Between the two lenses of a microscope's eyepiece sits a ring that sets their distance.
- Barrel bore: 20.1 mm. The ring slides in after the lower lens.
- Lower lens: 20 mm diameter, its upper face convex, radius 31.1 mm.
- Upper lens: 20 mm diameter, its lower face convex, radius 21.25 mm.
- Distance between the facing crowns: 16.5 mm.
- Keep an 18 mm opening clear all the way.
- A screwed cap presses the stack together; allow 50 N.
- The user looks straight through it, so the inside must not shine.
- Demand is 5,000 a year.

The ring cannot touch the crowns, so its length follows from where its ends meet the curved faces. With a 19 mm mouth below, the lower crown rises 1.5 mm into it. With an 18 mm mouth above, the upper crown dips 2.0 mm. So the length is 16.5 + 1.5 + 2.0 = 20 mm.

The outside is 20 mm, which slides in the bore with 0.1 mm to spare. The opening never falls below 18 mm. It narrows from 19 to 18 over the first 6 mm, so the wall grows from 0.5 to 1 mm. The thin end still has 30 mm² of metal, and 50 N presses it with only 1.6 MPa.

Aluminium tube needs little cutting to reach this shape, and turning keeps both ends square, so neither lens tilts. Black anodising dulls the inside without adding a layer that could flake onto the glass.

CAD program (CadQuery, mm):

```python
"""Eyepiece spacer."""

import cadquery as cq

OUTSIDE = [(20, 0), (20, 20)]
INSIDE = [(19, 0), (18, 6), (18, 20)]

points = [(d / 2, z) for d, z in (*OUTSIDE, *INSIDE[::-1])]

result = cq.Workplane("XZ").polyline(points).close().revolve(360, (0, 0), (0, 1))
```
